Our spray pump is belt-driven and must shift sideways to tension the belts. It needs a base that slides on a flat steel deck. Datum: the point under the pump's centre, x across the machine, y forward.

- **Pump:** four M10 threads in its feet, at (±85, ±32), reachable only from below. Two drains at (0, ±14) must stay open. Its cylinder flanges overhang to y = ±88.
- **Deck:** two fixed M10 threads at (±62, -105), used from above. The base must travel 40 mm either way along x. Under the drains the deck has two slots along x, centred at (0, ±14), 11 mm wide and 91 mm long.
- **Tensioning:** a screw pushes on the +x edge at y = 35.
- **Belts:** they pull the pump's shaft at y = 128 with up to 1.2 kN, mostly downward. The deck ends at y = 90.
- A guard plate is to be carried on the front edge, at y = 88.

The tension screw's lug stands on the deck at x = 165; toward -x the room is free. Water and spray drip on it. One a machine, 60 a year.

A flat plate slides, seals nothing and needs no machining on its faces, so the base is 9.53 mm mild steel, 230 × 208 mm. It is laser-cut, then drilled and countersunk. Zinc plating keeps the sliding face free of paint that would drag.

The pump's screws come from below and must not touch the deck. The 9.53 mm plate swallows the 6.2 mm countersunk heads whole.

Two slots, 11 mm wide and 91 mm long, give the ±40 mm of travel. They lie at y = -105, beyond the cylinder flanges, where a spanner reaches the bolts. That is also the right edge to hold down: the belts pull 40 mm ahead of the plate's front edge and try to lift the rear.

Two 12 mm holes under the drains let liquid through to the deck's slots. The front edge ends at y = 88, where the guard plate is welded, and the straight +x edge takes the tension screw's pad. At the end of its travel that edge stands at x = 155, 10 mm short of the screw's lug. The pad stands on top of the plate, flush with the edge, and takes none of that.

The part in FreeCAD (millimetres):

```python
"""Pump sledge. The pump is screwed to it from below."""

import FreeCAD as App
import Part
from FreeCAD import Vector

PLATE_10 = 9.53
CLEAR = {5: 5.5, 6: 6.6, 8: 9, 10: 11, 12: 13.5, 16: 17.5}  # clearance holes, ISO 273
SLEDGE_W, SLEDGE_YS, SLEDGE_BOLT, PUMP_SLIDE = 230, (-120, 88), (62, -105), 40  # the slide of 40 either way brings the belts' shafts 17 nearer, to lay the belts on, or 22 farther apart, to tighten them
PUMP_FEET = (85, 32)
SIDES = (-1, 1)


def sledge_bolts():
    return [(s * SLEDGE_BOLT[0], SLEDGE_BOLT[1]) for s in SIDES]


SUNK_HEAD = (22.4, 6.2)  # ISO 10642 M10
WEEP = (5, 14)


def slot(x, y, half, r, height):
    """A slot along x, half long from its middle to the centre of each end."""
    a, b = x - half, x + half
    edges = [
        Part.LineSegment(Vector(a, y - r, 0), Vector(b, y - r, 0)).toShape(),
        Part.Arc(Vector(b, y - r, 0), Vector(b + r, y, 0), Vector(b, y + r, 0)).toShape(),
        Part.LineSegment(Vector(b, y + r, 0), Vector(a, y + r, 0)).toShape(),
        Part.Arc(Vector(a, y + r, 0), Vector(a - r, y, 0), Vector(a, y - r, 0)).toShape(),
    ]
    return Part.Face(Part.Wire(edges)).extrude(Vector(0, 0, height))


sledge = Part.makeBox(SLEDGE_W, SLEDGE_YS[1] - SLEDGE_YS[0], PLATE_10, Vector(-SLEDGE_W / 2, SLEDGE_YS[0], 0))
sledge = sledge.makeFillet(8, [e for e in sledge.Edges if e.BoundBox.ZLength > PLATE_10 / 2])

for x, y in sledge_bolts():
    sledge = sledge.cut(slot(x, y, PUMP_SLIDE, CLEAR[10] / 2, PLATE_10))
for s in SIDES:
    sledge = sledge.cut(Part.makeCylinder(12 / 2, PLATE_10, Vector(0, s * WEEP[1], 0)))

for sx in SIDES:
    for sy in SIDES:
        foot = Vector(sx * PUMP_FEET[0], sy * PUMP_FEET[1], 0)
        sledge = sledge.cut(Part.makeCylinder(CLEAR[10] / 2, PLATE_10, foot))
        sledge = sledge.cut(Part.makeCone(SUNK_HEAD[0] / 2, 10 / 2, SUNK_HEAD[1], foot))

result = sledge.removeSplitter()
Part.show(result)
```
